This part closes a small round housing on an underwater lamp and keeps the LED driver inside it on its seat. All depths are from the housing's rim.

- Housing: 36 outside. Its mouth is bored to 30.8 for the first 2.65, then threaded M30 × 1.5 to a depth of 10; below 13 the bore is 22.
- Seal: an O-ring of 27.5 × 2 in the 30.8 bore.
- The driver's top face lies at 30. It may lift by no more than 0.5.
- Three leads run from the driver to a socket in the side wall at 20, whose inner end reaches to 10.5 from the axis. They need the space round the middle.
- Outside pressure 0.2 MPa, brackish water. It is opened only for repair.
- One a lamp, 12 a year.

One turned piece can be lid, seal carrier and hold-down at once, which saves a loose spacer. Acetal suits it: it does not corrode, and water pushes the cap home with only 0.2 × 745 mm² = 149 N.

The head is 36 across, flush with the housing, and 4 thick. Right under it a groove of 27.6 diameter and 2.65 width holds the O-ring. In the 30.8 bore this leaves 1.6 for a 2 mm cord, a squeeze of 20 %. The M30 thread follows down to 10, so the seal lies outside the thread and keeps it dry.

A stem of 8 diameter reaches to 29.8. It stops 0.2 above the driver, close enough to hold it but without pressing on the potting when the cap is tight. Being thin, it leaves 6.5 to the socket's inner end for the leads.

A smooth head would give no tool a hold: below the chamfer only 3 of its rim is left for the fingers, too little to free a seal that has sat for years. So its top has two blind holes of 3 diameter, 4 deep and 20 apart across the centre, for a pin spanner. The cap is 14 thick there, so they stay clear of the seal.

CAD program (OpenSCAD, mm):

```openscad
// Driver cap.

$fn = 96;

lead = 0.5;  // lead-in chamfer
end_float = 0.2;
driver_can_d = 36;
driver_can_l = 66;
driver_thread = 30;
driver_cap_t = 4;
// a pin spanner unscrews the cap
spanner_d = 3;
spanner_depth = 4;
spanner_pitch = 20;

relief_w = 2.65;
relief_d = driver_thread - 2.4;
driver_floor = 6;
driver_cap_l = 10;
led_driver_l = 30;
stem_d = 8;
stem_end = driver_floor + led_driver_l + end_float - driver_can_l;  // the stem keeps the driver on its seat
chamfer = 1;
eps = 0.01;

module half_section() {
    polygon([
        // stem
        [0, stem_end],
        [stem_d / 2 - lead, stem_end],
        [stem_d / 2, stem_end + lead],
        [stem_d / 2, -driver_cap_l],
        // thread and its relief
        [driver_thread / 2 - chamfer, -driver_cap_l],
        [driver_thread / 2, -driver_cap_l + chamfer],
        [driver_thread / 2, -relief_w],
        [relief_d / 2, -relief_w],
        [relief_d / 2, 0],
        // head
        [driver_can_d / 2, 0],
        [driver_can_d / 2, driver_cap_t - chamfer],
        [driver_can_d / 2 - chamfer, driver_cap_t],
        [0, driver_cap_t]
    ]);
}

difference() {
    rotate_extrude() half_section();
    for (i = [-1, 1])
        translate([i * spanner_pitch / 2, 0, driver_cap_t - spanner_depth])
            cylinder(d = spanner_d, h = spanner_depth + eps);
}
```
